- Small clip on the rear edge of a forearm cuff's liner; two sit side by side at the middle of the back of the arm.
- Liner: 3 mm neoprene, soft, with a straight edge. The clip must hold by pinching it, without a hole.
- Ahead of the edge, a metal plate begins at 13 mm. To the sides, the cuff's flaps leave 30 mm for both clips together.
- One face lies toward the skin: it must be thin, smooth and proof against sweat and wiping.
- No load but the cloth's own movement.
- 400 a year.

A folded strip is enough for a clip that carries no load. It is laser-cut from 0.5 mm stainless steel 304, which stands sweat without a coating, and folded over a mandrel, so no press tool is needed for 400 a year.

The jaws stand 2.8 mm apart and squeeze the 3 mm liner by 0.2 mm. Alone, that is too little to hold: neoprene sheet can come 0.3 mm thin, and then parallel jaws don't pinch it at all. So once the clip is on the cloth, its jaws are nipped with smooth pliers, which don't mark the face toward the skin, until their ends stand 2 mm apart. That squeezes even a 2.7 mm liner by 0.7 mm. Each jaw is 4.5 mm long, which keeps the clip well short of the plate. At 7.8 mm wide, two fit between the flaps with room to spare.

The bend is a full half round, so the edge of the cloth lies against a curve instead of a crease. Tumbling takes the burr off the edges that face the skin. It doesn't blunt square corners, which can scratch, so the laser cuts all four corners of the strip to a radius of 2 mm.

The model, in build123d:

```python
"""Rear clip. Its jaws pinch the liner's rear edge. They are drawn as folded, and nipped on the cloth until their ends stand 2 apart.

The origin is the centre of the bend: the liner's edge lies at y = -0.5, y runs ahead along the arm, and the skin is on the -z side.
"""

import math
from build123d import *

REAR_CLIP_W, REAR_CLIP_LEG, REAR_CLIP_T, REAR_CLIP_GAP = 7.8, 4.5, 0.5, 2.8
REAR_CLIP_CORNER_R = 2  # at the jaws' free corners, so that they don't scratch


def polar(radius, angle, centre=(0, 0)):
    return centre[0] + radius * math.cos(math.radians(angle)), centre[1] + radius * math.sin(math.radians(angle))


REAR_CLIP_PATH = ((REAR_CLIP_LEG, (REAR_CLIP_GAP + REAR_CLIP_T) / 2), 180, [REAR_CLIP_LEG, ((REAR_CLIP_GAP + REAR_CLIP_T) / 2, 180), REAR_CLIP_LEG])


def centre_line(path):
    at, heading, runs = path
    with BuildLine() as line:
        for run in runs:
            if isinstance(run, tuple):
                at = JernArc(at, polar(1, heading), *run) @ 1
                heading += run[1]
            else:
                at = PolarLine(at, run, heading) @ 1
    return line.line


def band(path, thickness, mirrored=True):
    with BuildSketch() as section:
        trace(centre_line(path), thickness)
        if mirrored:
            mirror(about=Plane.YZ)
    return section.sketch


with BuildPart() as clip:
    extrude(Plane.YZ * band(REAR_CLIP_PATH, REAR_CLIP_T, False), REAR_CLIP_W, dir=(1, 0, 0))
    fillet(clip.edges().filter_by(Axis.Z), REAR_CLIP_CORNER_R)

result = clip.part
```
